This is the visible white frame round four locker doors on one side of a delivery vehicle.

- Datum: x from the middle of the side, z from the ground.
- Behind it lies a flat aluminium frame. The doors' outer faces stand 5 mm in front of that, and the surface should be flush.
- Doors, mirrored about x = 0: x 37 to 720. Upper doors: z 788 to 1,122. Lower doors: top at 776; bottom at 451 near the middle, rising between x 304 and 497 to 548.
- Each door turns about an upright axis at x 700, 14 mm behind the outer face. Its outer end swings inward.
- The surrounding ASA body panel has an opening from x −745 to 745, with its top at z 1,140. That is at the panel's face, 12 mm in front of the doors' faces; from there the opening's edges run inward past the frame and close in by 2.5° on each side.
- Between z 530 and 610 the locker box's aluminium end walls stand out past the frame. Their inner faces are at x −737 and 737.
- The locker floor's underside, at 420 in the middle and 517 at the ends, is the lower limit.
- A 16 mm key lock at x 0, z 1,063.
- Sun and rain. 600 a year.

The frame is flat, so a forming tool would add nothing. I rout it from 5 mm ASA sheet: the thickness brings it flush with the doors, and the plastic matches the panel round it in sunlight. A laser would melt and yellow the white edges, and burning ASA gives off hydrogen cyanide.

The openings leave 2 mm round each door, but 6 mm at the hinge end. There the door's corner swings on a radius of √(20² + 14²) = 24.4 mm, out to x 724.4, and the opening ends at 726.

That leaves a 70 mm centre pillar, which takes the lock in a 16.5 mm hole, and only 8 mm between upper and lower doors. Such a strip can't support itself, so the whole frame is bonded to the aluminium behind.

The top and the upper ends stop 2 mm short of the opening in the body panel's face. The opening closes in behind that face, which leaves 1.3 mm at the frame's back. Below z 613 the ends step in to x 736, 1 mm short of the end walls. The inner corner of each step is drawn sharp, but a 6 mm cutter leaves a 3 mm radius there. That ends at z 610, where the end walls begin, so it clears them; a thicker cutter would eat into the 1 mm. Left free, the plastic would outgrow the aluminium by 743 × 0.000071 × 30 = 1.6 mm at each end over 30 degrees, which would fill both gaps, so the bond must also hold it back.

CAD program (FreeCAD, mm):

```python
"""Fascia."""

import math
import FreeCAD as App
import Part
from FreeCAD import Vector


def outline(points):
    """A face on the XZ plane through corners (x, z) or (x, z, radius)."""
    edges, ends = [], []
    corners = [Vector(p[0], 0, p[1]) for p in points]
    for i, here in enumerate(corners):
        radius = points[i][2] if len(points[i]) > 2 else 0
        if not radius:
            ends.append((here, here, None))
            continue
        a = (corners[i - 1] - here).normalize()
        b = (corners[(i + 1) % len(corners)] - here).normalize()
        half = a.getAngle(b) / 2
        reach = radius / math.tan(half)
        middle = here + (a + b).normalize() * (radius * (1 / math.sin(half) - 1))
        ends.append((here + a * reach, here + b * reach, middle))
    for p, q in zip(ends, ends[1:] + ends[:1]):
        if p[2] is not None:
            edges.append(Part.Arc(p[0], p[2], p[1]).toShape())
        if (p[1] - q[0]).Length > 1e-6:
            edges.append(Part.LineSegment(p[1], q[0]).toShape())
    return Part.Face(Part.Wire(edges))


def pad(start, end, points):
    """Extrudes an outline from one y level to another."""
    face = outline(points).translated(Vector(0, start, 0))
    return face.extrude(Vector(0, end - start, 0))


SIDES = (-1, 1)
WALL = 2
SEAM = 2
WAIST_Z = 613
OPENING_X = 745
OPENING_Z = 1140
BELT_LOW, BELT_HIGH, BELT_R = (312, 418), (505, 515), 120  # the seam under the lockers, (x, z)
SADDLE_Z = BELT_HIGH[1] + SEAM
DOOR_X = (37, 720)
DOOR_TOP = 1122
DOOR_SPLIT = 782
DOOR_RAIL = 12
DOOR_SILL = 33
KEY_Z = 1063
BOX_X = 739
FASCIA_T = 5
HEEL_GAP = 6


def belt_line(lift=0):
    """The dipped seam under the lockers, from the middle forward, lifted square to itself."""
    back = lift * math.tan(math.atan2(BELT_HIGH[1] - BELT_LOW[1], BELT_HIGH[0] - BELT_LOW[0]) / 2)
    return [(BELT_LOW[0] - back, BELT_LOW[1] + lift, BELT_R - 40 - lift), (BELT_HIGH[0] - back, BELT_HIGH[1] + lift, BELT_R + lift)]


INNER_X = BOX_X - WALL


def floor_line(lift, end):
    """The floor's underside from tail to nose, lifted square to itself."""
    half = [*belt_line(SEAM + lift), (end, SADDLE_Z + lift)]
    return [*((-p[0], *p[1:]) for p in reversed(half)), *half]


def door_outline(upper, inset, x1=None, radius=3):
    """A front door's edge, so far inside."""
    x0, x1 = DOOR_X[0] + inset, x1 or DOOR_X[1] - inset
    top = (DOOR_TOP if upper else DOOR_SPLIT - DOOR_RAIL / 2) - inset
    if upper:
        foot = [(x0, DOOR_SPLIT + DOOR_RAIL / 2 + inset, radius), (x1, DOOR_SPLIT + DOOR_RAIL / 2 + inset, radius)]
    else:
        foot = [(x0, BELT_LOW[1] + DOOR_SILL + inset, radius), *belt_line(DOOR_SILL + inset), (x1, BELT_HIGH[1] + DOOR_SILL + inset, radius)]
    return [*foot, (x1, top, radius), (x0, top, radius)]


def at_both_ends(start, end, points):
    return [pad(start, end, [(e * p[0], *p[1:]) for p in points]) for e in SIDES]


def make_fascia():
    x, top = OPENING_X - SEAM, OPENING_Z - SEAM
    end = [(INNER_X - 1, WAIST_Z), (x, WAIST_Z), (x, top, 5)]
    fascia = pad(0, FASCIA_T, [*floor_line(0, INNER_X - 1), *end, *((-p[0], *p[1:]) for p in reversed(end))])
    for upper in (False, True):
        for opening in at_both_ends(0, FASCIA_T, door_outline(upper, -SEAM, x1=DOOR_X[1] + HEEL_GAP, radius=4)):
            fascia = fascia.cut(opening)
    return fascia.cut(Part.makeCylinder(16.5 / 2, FASCIA_T, Vector(0, 0, KEY_Z), Vector(0, 1, 0)))


result = make_fascia()
Part.show(result)
```
